Design the end plate that carries the free end of a lead screw on a small linear stage. It stands on an aluminium base 78 mm wide, flush with the base's end. From the base's top and middle, the screw's axis is 9.4 mm up. The screw ends in a ball bearing, 15 mm outside and 5 mm wide, whose inner side is level with the plate's inner face; it must be able to shift lengthwise by 0.1 mm as the stage warms. M3 screws, drilled through to let the air out, come up through the base 34 mm to either side of the middle and stand 6.35 mm out of it; 3 mm dowels with an air flat stand 4 mm high at 25 mm, all 4 mm in from the base's end. Dust covers, used only in air, lie 21 mm above the base on M2.5 screws at 32 mm. The stage otherwise works in vacuum; 60 plates a year.

The bearing has to sit on the screw's line yet slide, so the plate is located by dowels and its seat is bored with play. It is milled from aluminium plate, 8 mm thick, which puts the screws and dowels in the middle of its thickness.

The seat is 15.02 mm wide, so the outer ring slides in it. It is 6 mm deep for a 5 mm bearing. The spare millimetre is ten times the shift that heat causes, and 2 mm of metal closes the outside. Below the seat 1.9 mm remains.

The dowel holes underneath are 3.03 mm, a slip fit, and 4.5 mm deep for pins that stand 4 mm. The M3 threads beside them are 7.2 mm deep.

The height of 21 mm and two M2.5 threads on top serve the covers. There is also an M3 thread in each side, 13 mm up. The upper corners are chamfered 2 mm.

The part in FreeCAD (millimetres):

```python
"""Y idle plate."""

import FreeCAD as App
import Part
from FreeCAD import Vector

PITCH = {2.5: 0.45, 3: 0.5}
LEAD_IN = 0.4
DOWEL_D = 3
DOWEL_SLIP = 3.03
DOWEL_DEEP = 4.5
THREAD = dict(plate=7.2, cover=3.5, plate_side=4)  # depths of the blind threads
RAIL_9 = dict(top=10)
SEAT_DEEP = 0.6
SMALL = dict(outer=15)
RING_SLIP = 0.02
Y_W = 78
Y_AXIS_Z = RAIL_9["top"]
YP_T, YP_H, YP_CHAMFER = 8, 21, 2  # both end plates
YP_AXIS = Y_AXIS_Z - SEAT_DEEP
YP_SCREW_Y, YP_DOWEL_Y, YP_COVER_Y, YP_SIDE_Z, IDLE_POCKET = 34, 25, 32, 13, 6
UP, DOWN = Vector(0, 0, 1), Vector(0, 0, -1)


# Each hole is a list of solids to cut away, from point p on a face, going in along way.


def drilled(d, deep, p, way):
    return [
        Part.makeCylinder(d / 2, deep, p, way),
        Part.makeCone(d / 2, 0, 0.3 * d, p + way * deep, way),
    ]


def tapped(size, deep, p, way):
    """A blind thread; its drill goes two pitches further."""
    thread = Part.makeCylinder(size / 2, deep, p, way)
    return [thread] + drilled(size - PITCH[size], deep + 2 * PITCH[size], p, way)


def seat(d, deep, p, way):
    """A reamed or bored hole with its lead-in."""
    return [
        Part.makeCylinder(d / 2, deep, p, way),
        Part.makeCone(d / 2 + LEAD_IN, d / 2, LEAD_IN, p, way),
    ]


def dowel_hole(d, p, way):
    return seat(d, DOWEL_DEEP, p, way) + drilled(DOWEL_D - 0.2, DOWEL_DEEP + 1, p, way)


def y_plate_outline():
    w, c = Y_W / 2, YP_CHAMFER
    return [(-w, 0), (w, 0), (w, YP_H - c), (w - c, YP_H), (c - w, YP_H), (-w, YP_H - c)]


def y_plate():
    points = [Vector(-YP_T / 2, y, z) for y, z in y_plate_outline()]
    outline = Part.makePolygon(points + points[:1])
    plate = Part.Face(outline).extrude(Vector(YP_T, 0, 0))
    holes = []
    for side in (-1, 1):
        holes += tapped(3, THREAD["plate"], Vector(0, side * YP_SCREW_Y, 0), UP)
        holes += dowel_hole(DOWEL_SLIP, Vector(0, side * YP_DOWEL_Y, 0), UP)
        # for the dust covers
        holes += tapped(2.5, THREAD["cover"], Vector(0, side * YP_COVER_Y, YP_H), DOWN)
        holes += tapped(3, THREAD["plate_side"], Vector(0, side * Y_W / 2, YP_SIDE_Z), Vector(0, -side, 0))
    return plate.cut(holes)


# the bearing floats in it
pocket = seat(SMALL["outer"] + RING_SLIP, IDLE_POCKET, Vector(YP_T / 2, 0, YP_AXIS), Vector(-1, 0, 0))

result = y_plate().cut(pocket).removeSplitter()
Part.show(result)
```
